- Seals the lap between a printed end fascia and a rover hull's side plate against rain and splashes.
- Datum: the lower of two M4 screws that draw the lap together; the other is 18 mm above it.
- The fascia's flange begins 12 mm below the datum and ends 10 mm behind the screws.
- The hull's plate ends at least 10 mm in front of the screws and 92 mm above the datum.
- The faces stand 2 mm apart by design. The hull is welded, so the gap differs from one to the next.
- The fascia is fitted by sliding it in along the plate, so the seal must stay on it meanwhile.
- Twenty a year.

The gap isn't constant, so a hard spacer or a thin bead would leak on some hulls. A strip of 3 mm closed-cell foam is squeezed by a third at the nominal 2 mm, and still touches if the gap opens by most of a millimetre.

It runs the whole height of the overlap, 20 × 104 mm, with 2 mm corner radii. Two 5 mm holes let the screws through without dragging the foam round. A self-adhesive back holds it on the fascia while that slides into place. Laser cutting from sheet needs no die, which twenty pieces wouldn't repay.

CAD program (CadQuery, mm):

```python
"""Cheek gasket. Self-adhesive foam on a cheek's flange: it seals against the hull's side, and takes up the welded hull's width."""

import cadquery as cq

WIDE = {4: 5, 5: 6.5, 6: 8}  # where the welded hull sets the screw's place
SIDE_TOP = 468
GASKET_T = 3
JOINT_Z = 364
LUG_BACK = 20
LUG_Z = (376, 394)
LAP_L = 30


gasket = (
    cq.Workplane("XY")
    .center(0, (JOINT_Z + SIDE_TOP) / 2 - LUG_Z[0])
    .rect(2 * (LAP_L - LUG_BACK), SIDE_TOP - JOINT_Z)
    .extrude(GASKET_T)
    .edges("|Z")
    .fillet(2)
)
holes = (
    cq.Workplane("XY")
    .pushPoints([(0, z - LUG_Z[0]) for z in LUG_Z])
    .circle(WIDE[4] / 2)
    .extrude(GASKET_T)
)

result = gasket.cut(holes)
```
